- Job: hold together the lower ends of three upright cans in a hand-pushed robot of 2.1 kg, and carry its cell box.
- Datum: the robot's vertical axis, and the undersides of three wooden discs, one closing each can.
- Can centres: 90.4 mm from the axis, at 60° left and right of the front and straight behind.
- Disc pilot holes for 3 mm wood screws: 48 and 78 mm from the axis towards each can centre.
- The cans' rims, 155 mm across, project 2 mm below the discs.
- Cell box: 58 x 48 mm, hung below and behind, long side radial, centred 48 mm from the axis, with screws 15 mm either side of its centre.
- A cable plug needing a 9 mm opening passes up the axis.
- Casters swing below, the tops of their hoods 16 mm under the discs. Their bosses, 16 mm across, stand at least 148 mm from the axis.
- Indoors. One a year.

The plate has to reach three discs, miss three rims and stay above the casters' hoods. A flat piece routed from 9 mm plywood does this without tooling, and it takes wood screws for the cell box.

Three arms, each 40 mm wide, end 90 mm from the axis. At 9 mm thick they stay 7 mm above the hoods. The inner corners between the arms have a 6 mm radius, which a router cutter can follow.

The rims cross the arms within about 26 mm of the axis. A round recess of 28 mm radius and 2.5 mm depth clears them by 0.5 mm in height, so the arms bear on the discs and not on the rims.

The six disc screws are countersunk from below, because the cell box lies over the rear arm's two and must sit flat. A 9 mm centre hole passes the plug. Two 2 mm pilot holes take the box's screws.

The part in FreeCAD (millimetres):

```python
"""Tie plate. Three arms, each screwed up to a can's disc; the rear one carries the cell holder. Its underside is z = 0."""

import math
import FreeCAD as App
import Part
from FreeCAD import Vector

LEFT, RIGHT, REAR = -60, 60, 180  # where each body can stands
CANS = (LEFT, RIGHT, REAR)
M3_HOLE = 3.4
WOOD_PILOT = 2
DISC_T = 9
DISC_INSET = 2
TIE_W, TIE_REACH, TIE_CORNER, TIE_SCREWS, TIE_SINK = 40, 70, 6, (48, 78), 6
TIE_RECESS_R, TIE_RECESS = 28, DISC_INSET + 0.5  # room for the cans' rims
LEAD_HOLE = 9  # passes a plug
AA_Y = 48
AA_SCREWS = (-15, 15)


def polar(r, az):
    return Vector(r * math.sin(math.radians(az)), -r * math.cos(math.radians(az)), 0)


TIE_HOLES = [polar(r, can) for can in CANS for r in TIE_SCREWS]
HOLDER_PILOTS = [Vector(0, AA_Y + x, 0) for x in AA_SCREWS]


def tie_outline():
    half = math.radians(60)  # half the angle between two arms
    offset = TIE_W / 2 + TIE_CORNER
    root = offset / math.tan(half)  # where an arm's straight sides begin
    corner_mid = offset / math.sin(half) - TIE_CORNER
    edges = []
    for can in CANS:
        side = polar(TIE_W / 2, can + 90)
        a = polar(root, can) - side
        b = polar(TIE_REACH, can) - side
        c = polar(TIE_REACH, can) + side
        d = polar(root, can) + side
        next_arm = polar(root, can + 120) - polar(TIE_W / 2, can + 210)
        edges += [
            Part.LineSegment(a, b).toShape(),
            Part.Arc(b, polar(TIE_REACH + TIE_W / 2, can), c).toShape(),
            Part.LineSegment(c, d).toShape(),
            Part.Arc(d, polar(corner_mid, can + 60), next_arm).toShape(),
        ]
    return Part.Face(Part.Wire(edges))


part = tie_outline().extrude(Vector(0, 0, DISC_T))
part = part.cut(Part.makeCylinder(TIE_RECESS_R, TIE_RECESS + 1, Vector(0, 0, DISC_T - TIE_RECESS)))
part = part.cut(Part.makeCylinder(LEAD_HOLE / 2, DISC_T + 2, Vector(0, 0, -1)))
for p in TIE_HOLES:
    part = part.cut(Part.makeCylinder(M3_HOLE / 2, DISC_T + 2, p - Vector(0, 0, 1)))
    part = part.cut(Part.makeCone(TIE_SINK / 2, 0, TIE_SINK / 2, p))
for p in HOLDER_PILOTS:
    part = part.cut(Part.makeCylinder(WOOD_PILOT / 2, DISC_T + 2, p - Vector(0, 0, 1)))

result = part
Part.show(result)
```
